This is one half of the outer segment of a prosthetic finger. A second half closes on it at the mid-plane, and between them they hold a rubber pad, a spring and the end of a coupling rod.

From the middle joint's axis, with X toward the tip, Y toward the pad and Z = 0 at the seam:

- a 3 mm joint pin at the origin, on which the segment turns about 100°, between fork prongs 9 mm apart
- a 2 mm rod pin at (4.3, 6.7), fixed in this half by a knurl of 2.08 mm at its end; the rod's eye is 3.4 mm thick and 2.9 mm in radius
- a torsion spring round the joint, 6.9 mm inside, up to 5.95 mm wide, whose leg presses toward the back 9 mm out
- the pad's seat, on the line from (13, 3.7) to (46, 8.7), as far as the tip at X = 43.4; the pad is glued to it

The whole segment may be 17 mm wide and 50 mm long. Leaning puts 50 N on the pad at X = 36, and the rod then pulls with 340 N. 1,800 a year.

Everything inside has to be laid in from the side, so the segment is split at its mid-plane. This half is injection moulded in PA6-GF30 and parted at the seam, with draft away from it.

At the joint it narrows to a tongue 4.2 mm deep, 0.3 mm clear of the fork. A slot of 3.05 mm in this half takes the spring, and a 6.4 mm hub moulded in it is the spring's arbor. The slot's roof, about 4.5 mm behind the axis, bears the spring's leg. The slot's walls have 1° of draft, opening toward the seam, which widens the slot by 0.05 mm a side there; straight walls of that depth would drag on the mould's core. Round the rod pin a boss closes the slot to 1.9 mm, which guides the rod's eye.

The joint hole is 3.15 mm and turns. The rod pin's hole is 2 mm, for a press fit.

A hollow from X = 11 to 26 leaves 1.4 mm walls and saves mass; the tip beyond is solid. It is 4 to 6 mm thick, and would sink and hold voids if it were fed through the 1.4 mm walls. So the mould is gated there, at the seam on the pad's seat, between the pocket and the tip. The gate is 2.5 mm thick, about half as thick as the tip, so that it stays open while the tip is packed. It is cut flush before the pad is glued over it. Three pilot holes take thread-forming screws. A 1.4 mm peg, with the rod pin, locates the other half. A pocket in the seat takes the pad's tongue and keeps the pad from sliding. It is open toward the pad, so only the glue keeps the pad from lifting off.

CAD program (CadQuery, mm):

```python
"""Fingertip shell."""

import math
import cadquery as cq

DRAFT = 1
ROD_PIN = (4.3, 6.7)
JOINT_PIN = 3
PIN = 2
MOULDED_PLAY = 0.15
ROD_SLOT = 3.8
SPRING_SLOT = 6.1
TONGUE_HALF = 4.2
FINGER_WALL = 1.4
OUTER_ROWS = ((3, -6.8, 7, 6.9, 3), (10, -7.2, 7.4, 7.2, 3), (16, -6.5, 7.9, 7.1, 2.7), (23, -3.7, 9, 6.5, 2.5), (30, -0.4, 10.3, 5.6, 2.4), (36, 1.3, 11.2, 5.1, 2.5), (43.5, 2.9, 12, 4.7, 2.3))
OUTER_DOME = 4.5
PAD_SEAT, PAD_KEY, NAIL = ((13, 3.7, 1.5), (46, 8.7, 1)), (28.5, 33.5), ((29, -0.3), (45, 5.2))
OUTER_SCREWS = [(15, -2.2), (26, 1.4), (35.5, 4.5)]
OUTER_PEG, OUTER_PEG_D, OUTER_PEG_L = (31, 2.6), 1.4, 1.3  # with the rod pin it locates the lid on the shell
TAPPER_L = 5
TAPPER_SEAT = 1.6
SPRING_WIRE = 0.7
SPRING_R = 3.8
SPRING_HUB = 6.4
SPRING_LEG = (9, 2)  # length and lean of the leg


def corners(*points):
    """The circles (x, y, r) that round a polygon's corners (x, y, radius), anticlockwise; r is negative in a hollow corner."""
    if sum(a[0] * b[1] - a[1] * b[0] for a, b in zip(points, points[1:] + points[:1])) < 0:
        points = points[::-1]
    circles = []
    for before, here, after in zip(points[-1:] + points[:-1], points, points[1:] + points[:1]):
        p, r = cq.Vector(*here[:2]), here[2] if len(here) > 2 else 0.4
        u, v = (cq.Vector(*before[:2]) - p).normalized(), (cq.Vector(*after[:2]) - p).normalized()
        centre = p + (u + v) * (r / abs(u.cross(v).z))
        circles.append((centre.x, centre.y, math.copysign(r, v.cross(u).z)))
    return circles


def belt(circles, grow=0.0, z=0.0):
    """Tangents and arcs round circles (x, y, r), anticlockwise."""
    rings = [(cq.Vector(x, y, z), r + grow) for x, y, r in circles]
    spans = []
    for (a, ra), (b, rb) in zip(rings, rings[1:] + rings[:1]):
        heading = math.atan2((b - a).y, (b - a).x) + math.asin((ra - rb) / (b - a).Length)
        out = cq.Vector(math.sin(heading), -math.cos(heading), 0)
        spans.append((a + out * ra, b + out * rb))
    edges = []
    for (a, b), (c, _) in zip(spans, spans[1:] + spans[:1]):
        edges += [cq.Edge.makeLine(a, b), cq.Edge.makeTangentArc(b, b - a, c)]
    return cq.Wire.assembleEdges(edges)


def drafted(circles, *levels, draft=DRAFT, full=0.0):
    """A prism along Z through the levels, which has its full size at z = full and tapers away from there."""
    return cq.Solid.makeLoft([belt(circles, -abs(z - full) * math.tan(math.radians(draft)), z) for z in levels], True)


def eased(rows, count):
    """Rows at even steps, on curves that pass through the given ones and never overshoot them."""
    steps = [math.hypot(b[0] - a[0], max(abs(v - u) for u, v in zip(a[1:], b[1:]))) for a, b in zip(rows, rows[1:])]
    rates = [[(v - u) / h for u, v in zip(a, b)] for a, b, h in zip(rows, rows[1:], steps)]
    slopes = [rates[0], *([2 * p * q / (p + q) if p * q > 0 else 0 for p, q in zip(a, b)] for a, b in zip(rates, rates[1:])), rates[-1]]
    out = []
    for i in range(count):
        s, k = i * sum(steps) / (count - 1), 0
        while k < len(steps) - 1 and s > steps[k]:
            s, k = s - steps[k], k + 1
        t, h = s / steps[k], steps[k]
        out.append([(1 + 2 * t) * (1 - t) ** 2 * a + t * (1 - t) ** 2 * h * p + t * t * (3 - 2 * t) * b + t * t * (t - 1) * h * q for a, b, p, q in zip(rows[k], rows[k + 1], slopes[k], slopes[k + 1])])
    return out


def reach(angle, a, b, n):
    """A point of the oval with half-axes a and b; n: 2 an ellipse, 4 nearly square."""
    c, s = math.cos(angle), math.sin(angle)
    r = (abs(c) ** n + abs(s) ** n) ** (-1 / n)
    return a * r * c, b * r * s


def section(x, y0, y1, half, n, slope, floor):
    """The half of a digit's section at x that lies above the floor, with draft from its middle plane."""
    y, a = (y0 + y1) / 2, (y1 - y0) / 2
    lean = min(slope * half, 0.5 * a)
    spots = [reach(k * math.pi / 12, 1, 1, n) for k in range(13)]
    points = [cq.Vector(x, y + (a - lean * v) * u, floor + (half - floor) * round(v, 9)) for u, v in spots]
    ways = [cq.Vector(0, -lean, way * half).normalized() * (points[1] - points[0]).Length for way in (1, -1)]
    arch = cq.Edge.makeSpline(points, tangents=ways, parameters=list(range(13)), scale=False)
    return cq.Wire.assembleEdges([arch, cq.Edge.makeLine(cq.Vector(x, y0, floor), cq.Vector(x, y1, floor))])


def body(rows, wall=0.0, end=0.0):
    """Half of a smooth solid along X through rows (x, y0, y1, half width, n), with a dome of the depth end. With a wall: the room inside it."""
    if wall:
        near = [(rows[max(k - 1, 0)], rows[min(k + 1, len(rows) - 1)]) for k in range(len(rows))]
        rows = [(r[0], *(r[i] + way * wall * math.hypot(1, (b[i] - a[i]) / (b[0] - a[0])) for i, way in ((1, 1), (2, -1), (3, -1))), r[4]) for r, (a, b) in zip(rows, near)]
    first, *middle, (x, y0, y1, z, n) = rows
    if wall:
        first = (first[0] - 1, *first[1:])
    y, a = (y0 + y1) / 2, (y1 - y0) / 2
    dome = [(x - wall - (end - wall) * (1 - math.sqrt(1 - f * f)), y - a * f, y + a * f, z * f, n) for f in (1, 0.97, 0.9, 0.8, 0.7, 0.55, 0.4, 0.25, 0.12)]
    rows = eased([first, *middle, *dome], 24)
    near = [(rows[max(k - 1, 0)], rows[min(k + 1, len(rows) - 1)]) for k in range(len(rows))]
    steep = [min(math.hypot(1, max(abs(b[1] - a[1]), abs(b[2] - a[2])) / (b[0] - a[0])), 4) for a, b in near]
    floor = -0.5 if wall else 0.0
    return cq.Solid.makeLoft([section(*r, math.tan(math.radians(1.5 * DRAFT)) * s, floor) for r, s in zip(rows, steep)])


def pad_zone(seat):
    """What lies on the pad's side of its seat."""
    return drafted(corners(*seat, (seat[-1][0], 20, 1), (seat[0][0], 20, 1)), -13, 0, 13, draft=-DRAFT)


def pad_key(seat, key, play=0.0):
    """A tongue under the pad, which keeps it from sliding on its seat; with play, the pocket for it"""
    (x0, y0, _), (x1, y1, _) = seat
    return (
        cq.Workplane("XY")
        .box(key[1] - key[0] + play, 2.6 + play, 2 + play)
        .translate((sum(key) / 2 - x0, -0.4, 0))
        .rotate((0, 0, 0), (0, 0, 1), math.degrees(math.atan2(y1 - y0, x1 - x0)))
        .translate((x0, y0, 0))
    )


def nail(line):
    """The flat of the nail on the back of a tip."""
    root, end = line
    return drafted(corners((*root, 1), end, (end[0], -12), (root[0] - 1, -12)), -1, 9, draft=-2 * DRAFT)


def cone(spot, z, bottom, top, height):
    return cq.Solid.makeCone(bottom, top, height, pnt=cq.Vector(*spot, z))


def outer_slot():
    """Room for the rod's eye and the spring, whose leg bears on its roof"""
    length, lean = SPRING_LEG[0], math.radians(SPRING_LEG[1])
    roof = -length * math.sin(lean) - SPRING_R * math.cos(lean) - SPRING_WIRE / 2
    return corners((-9, -12), (2, -12), (2, roof), (9.7, roof), (9.7, 14), (-9, 14))


def outer_room():
    return cq.Workplane(obj=body(OUTER_ROWS, FINGER_WALL, end=OUTER_DOME)).intersect(
        drafted(corners((11.2, -12), (26, -12), (26, 4.2), (11.2, 2.2)), -1, 9, full=-1)
    )


half = (
    cq.Workplane(obj=body(OUTER_ROWS, end=OUTER_DOME))
    .cut(pad_zone(PAD_SEAT))
    .cut(nail(NAIL))
    .cut(drafted(corners((-5, -12), (7.4, -12), (7.4, 1.5, 3), (11, 12), (-5, 12)), -1, 9, draft=-DRAFT, full=-1))
    .union(drafted([(0, 0, 5.9), (9.5, -4.6, 1), (9.5, 3, 1), (*ROD_PIN, 2.9)], 0, TONGUE_HALF))
    .cut(outer_room())
)

# screw bosses and their pilot holes
clip = body(OUTER_ROWS, FINGER_WALL / 2, end=OUTER_DOME)
for spot in OUTER_SCREWS[:2]:
    half = half.union(cq.Workplane(obj=cone(spot, 0, 1.8, 2.05, 14)).intersect(clip))
half = half.cut(cq.Workplane("XY").pushPoints(OUTER_SCREWS).circle(0.65).extrude(TAPPER_L - TAPPER_SEAT + 0.5))

half = (
    half.cut(pad_key(PAD_SEAT, PAD_KEY, 0.1))
    .cut(drafted(outer_slot(), -1, SPRING_SLOT / 2, draft=-DRAFT, full=SPRING_SLOT / 2))  # opens toward the seam
    .union(cone(ROD_PIN, ROD_SLOT / 2, 2.4, 2.6, (SPRING_SLOT - ROD_SLOT) / 2))
    .union(cone((0, 0), 0, SPRING_HUB / 2 - 0.05, SPRING_HUB / 2, SPRING_SLOT / 2))  # the spring's arbor
    .union(cone(OUTER_PEG, -OUTER_PEG_L, OUTER_PEG_D / 2 - 0.1, OUTER_PEG_D / 2, OUTER_PEG_L))
    .cut(cq.Workplane("XY").circle((JOINT_PIN + MOULDED_PLAY) / 2).extrude(20, both=True))
    .cut(cq.Workplane("XY").moveTo(*ROD_PIN).circle(PIN / 2).extrude(20, both=True))
)

result = half
```
